Design the piece that keeps two valve-stem bushes and a mixer bearing from being pushed out of a resin valve block, 150 a year. All three lie flush with the block's top. From the mixer axis, y rearward: the bearing is 16 mm outside and its shaft 5 mm; the bushes are 11 mm outside at (±15, −70), with 5 mm stems. Resin at 22 bar lifts each bush with about 166 N and the shaft with about 43 N. Posts press down from above: four of 9.5 mm with M4 screws on a 47.14 mm square round the axis, and 6.35 mm ones with M3 screws at (10, 10) and (−10, −10) from each stem. Hose fittings begin at y −92 and a mounting plate stands at y 30. Solvent and resin drip here.

The posts already clamp the top of the block, so one flat sheet under them can hold everything without screws of its own. I take 1.52 mm stainless 304, laser-cut and tumbled, because it bears solvent without a coating.

The 13 mm hole on the mixer axis leaves a 1.5 mm land on the bearing's outer ring and keeps off the inner one. The stem holes are 6.6 mm, so each bush is held by a ring about 2 mm wide. Between a stem's two posts the sheet spans 28 mm. Treated as a beam with 166 N in the middle and 37 mm of width left beside the hole, it sees about 80 MPa, well under the yield of 304.

The plate is 61 mm wide and runs from y −85.5 to 29, clear of the fittings and the mounting plate.

The part in build123d (millimetres):

```python
"""Gland plate. Holds the stem bushes and the mixer's bearings down against the resin."""

from collections import namedtuple
from build123d import *

X, Y, Z = Vector(1, 0, 0), Vector(0, 1, 0), Vector(0, 0, 1)


def both(half, about=0):
    return about - half, about + half


def grid(xs, ys, zs):
    xs, ys, zs = (v if isinstance(v, tuple) else (v,) for v in (xs, ys, zs))
    return [Vector(x, y, z) for x in xs for y in ys for z in zs]


CLEARANCE = {3: 3.4, 4: 4.5, 5: 5.5, 6: 6.6, 8: 9, 10: 11}
SHEET = 1.52
Motor = namedtuple("Motor", "frame length flange pitch screw pilot shaft reach socket offset", defaults=[0])
MIX_MOTOR = Motor(57, 60, 5, 47.14, 4, 38.1, 8, 21, 48)  # NEMA 23 face
MIX_BEARING = (5, 16, 5)
VALVE_W = 60
VALVE_Y = (-120, 30)
VALVES_X = both(15)
STEM_Y = -70
CYLINDER = 29
CYLINDER_HOLES = (Vector(10, 10, 0), Vector(-10, -10, 0))
CUT = Mode.SUBTRACT


def facing(at, way, x_dir=None):
    """The place at a point whose z axis looks along way."""
    return Plane(at, x_dir=x_dir, z_dir=way).location


def block(xs, ys, zs, r=0, along=Z, mode=Mode.ADD):
    """A box between limits; r rounds the edges that run along one axis."""
    low, size = Vector(xs[0], ys[0], zs[0]), Vector(xs[1] - xs[0], ys[1] - ys[0], zs[1] - zs[0])
    plane = Plane(low + size / 2 - along * size.dot(along) / 2, x_dir=Y if along == X else X, z_dir=along)
    w, h = abs(size.dot(plane.x_dir)), abs(size.dot(plane.y_dir))
    with BuildSketch(plane) as section:
        RectangleRounded(w, h, r) if r else Rectangle(w, h)
    extrude(section.sketch, size.dot(along), dir=along, mode=mode)


def boss(points, way, d, length, mode=Mode.ADD):
    with Locations([facing(p, way) for p in points]):
        Cylinder(d / 2, length, align=(Align.CENTER, Align.CENTER, Align.MIN), mode=mode)


def disc(d, z0, z1, mode=Mode.ADD):
    boss([Z * z0], Z, d, z1 - z0, mode)


def drill(points, way, d, depth):
    boss(points, way, d, depth, CUT)


def square(pitch, z=0):
    return grid(both(pitch / 2), both(pitch / 2), z)


STEMS = grid(VALVES_X, STEM_Y, 0)
CYLINDER_SCREWS = [stem + hole for stem in STEMS for hole in CYLINDER_HOLES]

with BuildPart() as p:
    block(both(VALVE_W / 2 + 0.5), (STEM_Y - CYLINDER / 2 - 1, VALVE_Y[1] - 1), (0, SHEET), 2)
    disc(MIX_BEARING[1] - 3, 0, SHEET, CUT)
    drill(square(MIX_MOTOR.pitch), Z, CLEARANCE[4], SHEET)
    drill(STEMS, Z, CLEARANCE[6], SHEET)
    drill(CYLINDER_SCREWS, Z, CLEARANCE[3], SHEET)

result = p.part
```
